Background: a spring-loaded stem shuts a gas valve by pushing this button on two thin metal domes, which close a round seat. Heights are from the top of the domes' clamped rim.

- The seat's mouth is 6.0 mm across and its land ends at 6.9 mm. With the domes between, contact at the mouth's edge lies at height 0.
- Slide in a 4.0 mm hole that runs from 2.9 to 7.3 mm.
- The room below that hole is 10.4 mm across.
- Meet the stem's flat end, 6.3 mm across, at 8.39 mm when shut.
- Travel 0.6 mm upward; the domes do the lifting.
- Carry up to 375 N.
- At 10.3 bar the domes are pressed up against the button, and must not be creased by it.
- Dry, outside the gas; -10 to 60 C. 5,000 a year.

The domes need a broad, smooth support, while the guide hole allows only a thin shank. That makes a mushroom, turned from 304 bar, with the crown cut last and polished.

The head is 10 mm across, 0.2 mm clear all round. Its crown radius is 42 mm, so the foils rest on a gentle curve under gas pressure, and a 0.8 mm radius takes away the outer edge. Across the 6 mm mouth this crown dips 0.11 mm below height 0. Adding the 8.39 mm to the stem gives the length of 8.5 mm.

The head is 2 mm thick, which leaves 0.4 mm above it when fully lifted. The shank is 3.9 mm for a free slide. Its end has a 0.3 mm chamfer, so 375 N bears on a face 3.3 mm across: 44 MPa.

The model, in build123d:

```python
"""Button, crown down. Z = 0 is the crown's lowest point, 0.11 mm below the brief's height 0 when shut."""

import math
from build123d import *

PLAY = 0.1  # on the diameter, off whatever slides
EDGE = 0.3
BUTTON_D, BUTTON_HEAD, BUTTON_R, BUTTON_L = 10, 2, 0.8, 8.5
CROWN_R = 42  # at full gas pressure the diaphragms lie on the crown, clear of its edge, and see 670 MPa at most
GUIDE_D = 4  # the button's guide
UP = (Align.CENTER, Align.CENTER, Align.MIN)


def disc(d, low, high, mode=Mode.ADD):
    with Locations((0, 0, low)):
        Cylinder(d / 2, high - low, align=UP, mode=mode)


def rim(piece, d, z):
    """The circular edges of diameter d at height z."""
    return [e for e in piece.edges().filter_by(GeomType.CIRCLE) if abs(2 * e.radius - d) < 1e-3 and abs(e.arc_center.Z - z) < 1e-3]


with BuildPart() as button:
    disc(BUTTON_D, 0, BUTTON_HEAD)
    with Locations((0, 0, CROWN_R)):
        Sphere(CROWN_R, mode=Mode.INTERSECT)
    fillet(rim(button, BUTTON_D, CROWN_R - math.sqrt(CROWN_R**2 - BUTTON_D**2 / 4)), BUTTON_R)
    disc(GUIDE_D - PLAY, BUTTON_HEAD, BUTTON_L)
    chamfer(rim(button, BUTTON_D, BUTTON_HEAD) + rim(button, GUIDE_D - PLAY, BUTTON_L), EDGE)

result = button.part
```
